- This part covers the tail of a hand riveter's moving handle, where the palm pushes with up to 560 N.
- Datum: x from the nose's axis along the tool, y away from the other handle, z = 0 on the middle plane; tool latched shut.
- The tail is a steel channel, open toward the other handle, and ends at x = 234. Its back runs from y = 18.5 at x = 143 to 33.7 at the end, its open edges from 5.4 to 27.5. It narrows from 15.7 to 14 mm.
- Each open edge has a barb, 0.8 mm high, at x = 200.
- A rubber stop fills the channel up to x = 156 and must be kept in.
- A latch of 1.8 mm wire passes over the tail. Its crossbar rests at (222.6, 36.1), pulled toward (231.5, -6), and its legs leave 20.6 mm between them.
- Greasy gloves; the hand must not slide toward the head.
- 100,000 a year.

I mould this in TPE: it has to stretch over two barbs and then hold. The socket follows the channel's taper, 0.25 mm tight on each side, with a seat across it for the barbs. The taper also lets the core come out.

The latch's legs limit the width. At 19.2 mm the grip passes between them with 0.7 mm on each side. The crossbar drops into a shallow groove of 2.5 mm radius across the back, so the pull of the latch keeps it seated.

The slanted mouth starts near x = 143 and so covers the last 13 mm of the rubber stop, which can't work its way out. Toward the palm the wall is about 3 mm, and the closed end reaches some 6 mm past the steel.

A horn about 15 mm high keeps the hand back. A ramped dent underneath thins its root, but above the dent the horn is still some 11 mm thick beside a 3 mm wall, so expect sink marks or voids there. I accept them: they mar its looks, not its hold on the hand.

The part in FreeCAD (millimetres):

```python
"""Lever grip."""

import FreeCAD as App
import Part
from FreeCAD import Vector
from math import copysign, cos, radians, sin, tan

SHEET = 2.5
LEVER_HALF = 8
BACK_ROOT, BACK_ANGLE, LEVER_END = (128, 16), 9.5, 234
EDGE_ROOT, EDGE_TIP = (140, 4.7), (LEVER_END, 27.5)
GRIP_DRAFT = 6
GRIP_EDGE = 3.5
LEVER_GRIP_HALF = 9.6
MOUTH_EDGE, SEAM = 0.9, (0.15, 0.4)  # the seam: height and width of the bead along the parting
GRIP_SQUEEZE = 0.25
CORE_DRAFT = 0.55
CORE_FRONT = 110
BARB = 0.8
BARB_LENGTH = 5
LEVER_BARB_X = 200
LEVER_MOUTH = Vector(143, 2.7, 0), Vector(cos(radians(35)), sin(radians(35)), 0)  # origin and normal
LEVER_GRIP_OUTLINE = [(120, -1.1, 0), (178, 8.8, 200), (241.3, 27.2, 4.8), (238.5, 41, 4.8), (215, 33.8, 60), (120, 17.2, 0)]
LEVER_HORN = [(148.5, 16, 2.4), (154, 38.3, 2.6), (159, 39.2, 2.6), (174, 20.3, 2.4)]
LEVER_HORN_SIDE = Vector(156, 40, 4.5), Vector(-0.035, 0.21, 1)  # origin and normal
HORN_EDGE, HORN_BLEND = 1.5, 4
HOLLOW_DEPTH = 4.5
HOLLOW_HALF = 4.5
HOLLOW_RAMP = 30
LEVER_HOLLOW_X = 159
LATCH_AT = (231.5, -6)
LATCH_ANGLE = 102
LATCH_LENGTH = 43
LATCH_WIRE = 1.8
SEAT_R = 2.5


def corner_at(corners, i):
    """Corner i, the directions to its neighbours, and half the angle between them."""
    corner, before, after = [
        Vector(corners[j % len(corners)][0], corners[j % len(corners)][1], 0) for j in (i, i - 1, i + 1)
    ]
    before = (before - corner).normalize()
    after = (after - corner).normalize()
    return corner, before, after, before.getAngle(after) / 2


def outline(corners):
    """The closed wire through corners (x, y, radius)."""
    bends = []
    for i, (x, y, r) in enumerate(corners):
        corner, before, after, half = corner_at(corners, i)
        middle = corner + (before + after).normalize() * (r / sin(half) - r)
        bends.append((corner + before * (r / tan(half)), middle, corner + after * (r / tan(half))))
    edges = []
    for i, (start, middle, end) in enumerate(bends):
        if corners[i][2]:
            edges.append(Part.Arc(start, middle, end).toShape())
        edges.append(Part.LineSegment(end, bends[(i + 1) % len(bends)][0]).toShape())
    return Part.Wire(edges)


def inset(corners, distance):
    """The corners after all sides have moved inward."""
    area = sum(a[0] * b[1] - b[0] * a[1] for a, b in zip(corners, corners[1:] + corners[:1]))
    moved = []
    for i, (x, y, r) in enumerate(corners):
        corner, before, after, half = corner_at(corners, i)
        # an inner corner moves the other way, and its radius grows
        step = copysign(distance, area * after.cross(before).z)
        corner = corner + (before + after).normalize() * (step / sin(half))
        moved.append((corner.x, corner.y, r - step if r else 0))
    return moved


def mirrored(corners):
    """The corners of one side, and those of the other."""
    return corners + [(x, -y, r) for x, y, r in reversed(corners)]


def drafted(corners, height, angle):
    """An outline that rises from the middle plane with draft."""
    top = outline(inset(corners, height * tan(radians(angle))))
    top.translate(Vector(0, 0, height))
    return Part.makeLoft([outline(corners), top], True, True)


def prism(corners, half):
    """An outline that reaches equally far to both sides of the middle plane."""
    solid = Part.Face(outline(corners)).extrude(Vector(0, 0, 2 * half))
    solid.translate(Vector(0, 0, -half))
    return solid


def between(a, b, x):
    """The height at x of the line through a and b."""
    return a[1] + (x - a[0]) * (b[1] - a[1]) / (b[0] - a[0])


def barb(x, y):
    """Corners of a saw tooth under the edge at (x, y): square toward the head, a ramp toward the tail."""
    return [(x, y + 2, 0), (x, y - BARB, 0), (x + BARB_LENGTH, y + 2 * BARB, 0)]


def back_y(x):
    """The back of the lever's tail."""
    return BACK_ROOT[1] + (x - BACK_ROOT[0]) * tan(radians(BACK_ANGLE))


def edge_y(x):
    """The open edge of the lever's tail."""
    return between(EDGE_ROOT, EDGE_TIP, x)


def half_width(x):
    """The lever's tail narrows, so that the core of its grip has draft."""
    return LEVER_HALF - (x - BACK_ROOT[0]) * tan(radians(CORE_DRAFT))


def make_sleeve(corners, half, horn, horn_side, mouth):
    """A solid grip with its guard horn, which thins toward the tip."""
    guard = drafted(horn, half + 1, GRIP_DRAFT).cut(Part.makeCylinder(100, 50, *horn_side))
    top = max(guard.Faces, key=lambda face: face.CenterOfMass.z)
    guard = guard.makeFillet(HORN_EDGE, top.Edges)

    sleeve = drafted(corners, half, GRIP_DRAFT)
    top = max(sleeve.Faces, key=lambda face: face.CenterOfMass.z)
    rim = sorted(top.Edges, key=lambda edge: edge.CenterOfMass.x)[1:]
    sleeve = sleeve.makeFillet(GRIP_EDGE, rim).fuse(guard).removeSplitter()

    # where the horn meets the back of the grip
    horn_root = App.BoundBox(145, 15, 0.1, 175, 27, half - 0.1)
    sleeve = sleeve.makeFillet(HORN_BLEND, [edge for edge in sleeve.Edges if horn_root.isInside(edge.CenterOfMass)])

    origin, normal = mouth
    before_mouth = Part.makeCylinder(100, 50, origin, normal * -1)
    sleeve = sleeve.cut(before_mouth).removeSplitter()
    front = min(sleeve.Faces, key=lambda face: face.CenterOfMass.dot(normal))
    rim = sorted(front.Edges, key=lambda edge: edge.CenterOfMass.z)[1:]
    sleeve = sleeve.makeFillet(MOUTH_EDGE, rim)

    # the seam
    parting = []
    for edge in min(sleeve.Faces, key=lambda face: face.CenterOfMass.z).Edges:
        start, end = [vertex.Point for vertex in edge.Vertexes]
        if edge.Length - start.distanceToPoint(end) < 1e-6:
            parting.append(Part.LineSegment(start, end).toShape())
        else:
            middle = edge.valueAt(edge.getParameterByLength(edge.Length / 2))
            parting.append(Part.Arc(start, middle, end).toShape())
    face = Part.Face(Part.Wire(Part.sortEdges(parting)[0]))
    seam = face.makeOffset2D(SEAM[0], 2).extrude(Vector(0, 0, SEAM[1] / 2))
    sleeve = sleeve.fuse(seam).cut(before_mouth).removeSplitter()
    return sleeve.fuse(sleeve.mirror(Vector(0, 0, 0), Vector(0, 0, 1))).removeSplitter()


def make_hollow():
    """The dent that cores out a horn: x toward the tail, y into the horn."""
    rise, ramp = HOLLOW_DEPTH + 2, tan(radians(HOLLOW_RAMP))
    corners = [(-1 - rise / ramp, -2, 0), (-1, HOLLOW_DEPTH, 3), (2, HOLLOW_DEPTH, 2.5), (2 + rise * ramp, -2, 0)]
    hollow = prism(corners, HOLLOW_HALF)
    rims = [
        edge for edge in hollow.Edges
        if abs(edge.CenterOfMass.z) > HOLLOW_HALF - 0.01 and edge.CenterOfMass.y > -1.99
    ]
    return hollow.makeFillet(2, rims)


def make_lever_socket():
    """The room for the lever in its grip."""
    sections = []
    for x in (CORE_FRONT, LEVER_END):
        half = half_width(x) - GRIP_SQUEEZE
        corners = mirrored([(edge_y(x) + GRIP_SQUEEZE, half, 0.3), (back_y(x) - GRIP_SQUEEZE, half, 2 * SHEET)])
        section = outline(corners)
        # x of the outline runs along y, its y along z
        section.Placement = App.Placement(Vector(x, 0, 0), App.Rotation(Vector(1, 1, 1), 120))
        sections.append(section)
    barb_seat = prism(barb(LEVER_BARB_X, edge_y(LEVER_BARB_X)), half_width(LEVER_BARB_X))  # the barbs' seat
    hollow = make_hollow()
    hollow.rotate(Vector(0, 0, 0), Vector(0, 0, 1), BACK_ANGLE)
    hollow.translate(Vector(LEVER_HOLLOW_X, back_y(LEVER_HOLLOW_X), 0))
    return Part.makeLoft(sections, True).fuse(barb_seat).fuse(hollow)


# seat for the latch
seat_reach = LATCH_LENGTH - LATCH_WIRE / 2 + SEAT_R
latch_seat = Part.makeCylinder(
    SEAT_R,
    2 * LEVER_GRIP_HALF + 2,
    Vector(
        LATCH_AT[0] + seat_reach * cos(radians(LATCH_ANGLE)),
        LATCH_AT[1] + seat_reach * sin(radians(LATCH_ANGLE)),
        -LEVER_GRIP_HALF - 1,
    ),
)

result = (
    make_sleeve(LEVER_GRIP_OUTLINE, LEVER_GRIP_HALF, LEVER_HORN, LEVER_HORN_SIDE, LEVER_MOUTH)
    .cut(make_lever_socket())
    .cut(latch_seat)
    .removeSplitter()
)
Part.show(result)
```
